- Job: the running surface of one roller in a mecanum wheel. Nine of them in turn must roll like one smooth 80 mm wheel.
- Position: the roller's axis passes 32 mm from the axle and lies at 45 degrees to it.
- Core, measured from the roller's middle: PA6 barrel 8 mm across, with 10 mm flanges whose faces are at ±17 mm. A 10 mm band at the middle is 2 mm wide at its top and 4 mm at its foot.
- Load: up to 35 N on one roller, with about 11 N along its axis.
- Floors: hard, dry school floors. Grip matters, and so does quiet running.
- Quantity: 72,000 a year.

Grip and quiet need a soft skin, and it can't be slipped over the core's flanges, so TPE is moulded straight onto the core. It fills the 34 mm between the flanges and closes round the middle band, which holds it against the endwise push.

The outside shape comes from the wheel. At its middle the roller must reach from 32 to 40 mm, so it is 16 mm across. At its end the axis has moved 12 mm sideways and lies √(32² + 12²) = 34.2 mm from the axle, so there it needs about 5.8 mm more, straight out from the axle. That line leans out past the roller's end, though, and the end's own edge needs a radius of about 6.0 mm to reach the 80 mm circle. I make the ends 11.9 mm across, which leaves the edge only 0.04 mm short, and join the three points with one arc.

That leaves 4 mm of TPE on the barrel near the middle, 3 mm over the band and just under 2 mm at the ends. The material is fed in at an end face, so no gate mark touches the floor.

CAD program (CadQuery, mm):

```python
"""Roller tread."""

import cadquery as cq

ROLLER_D, TREAD_L, TREAD_END_D = 16, 34, 11.9
CORE_RING_D = 10
CORE_D = 8
CORE_BAND = 2

end, core, band = TREAD_L / 2, CORE_D / 2, CORE_RING_D / 2
tread = (
    cq.Workplane("XZ")
    .moveTo(TREAD_END_D / 2, -end)
    .threePointArc((ROLLER_D / 2, 0), (TREAD_END_D / 2, end))
    .lineTo(core, end)
    .lineTo(core, CORE_BAND)
    .lineTo(band, CORE_BAND / 2)
    .lineTo(band, -CORE_BAND / 2)
    .lineTo(core, -CORE_BAND)
    .lineTo(core, -end)
    .close()
    .revolve(360, (0, 0, 0), (0, 1, 0))
)

result = tread
```
